Two servo gears turn at different speeds on one axis, end to end, and this part must bear the facing journals of both. With heights from the gear deck's face: the lower gear's shoulder is at 0.3 mm and needs 0.1 mm of end play, its 1.98 mm journal ending at 1.2; the upper gear rests at 3.1, its 2.98 mm journal reaching down to 1.4; a 15.2 mm wheel, its axis 8.8 mm to one side, turns between the journals' supports up to height 0.2, with an 8.5 mm cup on it that rises to 4.5, and a 17 mm gear, 10.8 mm to the other side, starts at 3.1, with a 14.3 mm hub under it that reaches down to -0.1. The deck offers a pocket 16.4 x 5.6 mm with 1.2 mm corner radii, 1.2 mm deep and centred on the axis, whose ends a cover closes at height 0 beyond 7.4 mm from the axis; at stall the upper journal pushes about 620 N along the pocket and 220 N across, the lower one 72 N, and 1,200 are needed yearly.

One piece of phosphor bronze is both structure and bearing, so no bushes are needed. Outline and both bores are milled in one clamping, which keeps the two gears in line.

Two feet fill the pocket with 0.03 mm of play, and the cover holds them down. At stall about 200 MPa acts on the flat of the pocket's end (620 N on 3.2 x 1 mm). Between the feet a 10.4 mm arch starts at height 0.4, so the side wheel passes 0.2 mm below it.

The bore is 2 mm for the lowest 0.9 mm and 3 mm above. The step keeps each journal in its own length. Above the deck the back is cut to a 14.4 mm circle, which stays inside the cover's opening. Its top is at 2.8, clear of the 17 mm gear, and only a 3.8 mm boss rises to 3.1 as the upper gear's thrust face.

The part in build123d (millimetres):

```python
"""Bridge. The origin is on the axis of its bores, at the height of the servo's base: the gear deck's face is at Z = 25.8. The 15.2 mm wheel passes under the arch."""

from build123d import *

UPPER_SEAM_Z = 25
EDGE_BREAK = 0.2
SPIGOT_H = 0.8
DECK_Z = UPPER_SEAM_Z + SPIGOT_H
FACE_GAP = 0.2
WHEEL_1_Z = 23.1
WHEEL_1_T = 1.2
WHEEL_2_T = 1.5
OUTPUT_Z = 28.9
WHEEL_2_Z = WHEEL_1_Z + WHEEL_1_T + FACE_GAP
JOURNAL_D = 2
THIRD_JOURNAL_D = 3
SMALL_LEAD_IN = 0.1
BRIDGE_W, BRIDGE_L, BRIDGE_R, BRIDGE_PLAY = 5.6, 16.4, 1.2, 0.03
BRIDGE_ARCH_L, BRIDGE_BACK_D, BRIDGE_BOSS_D = 10.4, 14.4, 3.8
BRIDGE_FOOT_Z, BRIDGE_ARCH_Z, BRIDGE_STEP_Z, BRIDGE_TOP_Z = 24.6, WHEEL_2_Z + WHEEL_2_T + FACE_GAP, 27.1, 28.6
ON_PLANE = (Align.CENTER, Align.CENTER, Align.MIN)


def level(z):
    return Plane.XY.offset(z)


def rim(part, z):
    """The outer edges of the faces that lie at height z."""
    return [e for f in part.faces().filter_by(Plane.XY) if abs(f.center().Z - z) < 1e-4 for e in f.outer_wire().edges()]


def circles(part, z, d):
    """The round edges of diameter d at height z."""
    return [e for e in part.edges().filter_by(GeomType.CIRCLE) if abs(e.arc_center.Z - z) < 1e-4 and abs(2 * e.radius - d) < 1e-4]


def round_at(places, d, z0, z1, mode=Mode.SUBTRACT):
    """Round holes (or bosses) from z0 up to z1, in the part that is being built."""
    with Locations(*[(x, y, z0) for x, y in places]):
        Cylinder(d / 2, z1 - z0, align=ON_PLANE, mode=mode)


def bridge_outline(play=0.0):
    with BuildSketch() as s:
        RectangleRounded(BRIDGE_L - play, BRIDGE_W - play, BRIDGE_R)
    return s.sketch


def bridge_back():
    with BuildSketch() as s:
        add(bridge_outline(BRIDGE_PLAY))
        Circle(BRIDGE_BACK_D / 2, mode=Mode.INTERSECT)
    return s.sketch


with BuildPart() as p:
    extrude(level(BRIDGE_FOOT_Z) * bridge_outline(BRIDGE_PLAY), DECK_Z - BRIDGE_FOOT_Z)
    chamfer(rim(p, BRIDGE_FOOT_Z), EDGE_BREAK)
    extrude(level(DECK_Z) * bridge_back(), BRIDGE_TOP_Z - DECK_Z)
    round_at([(0, 0)], BRIDGE_BOSS_D, BRIDGE_TOP_Z, OUTPUT_Z, Mode.ADD)
    with Locations((0, 0, BRIDGE_FOOT_Z)):
        Box(BRIDGE_ARCH_L, BRIDGE_W, BRIDGE_ARCH_Z - BRIDGE_FOOT_Z, align=ON_PLANE, mode=Mode.SUBTRACT)
    round_at([(0, 0)], JOURNAL_D, BRIDGE_ARCH_Z, BRIDGE_STEP_Z)
    round_at([(0, 0)], THIRD_JOURNAL_D, BRIDGE_STEP_Z, OUTPUT_Z)
    chamfer(circles(p, BRIDGE_ARCH_Z, JOURNAL_D) + circles(p, OUTPUT_Z, THIRD_JOURNAL_D), SMALL_LEAD_IN)

result = p.part
```
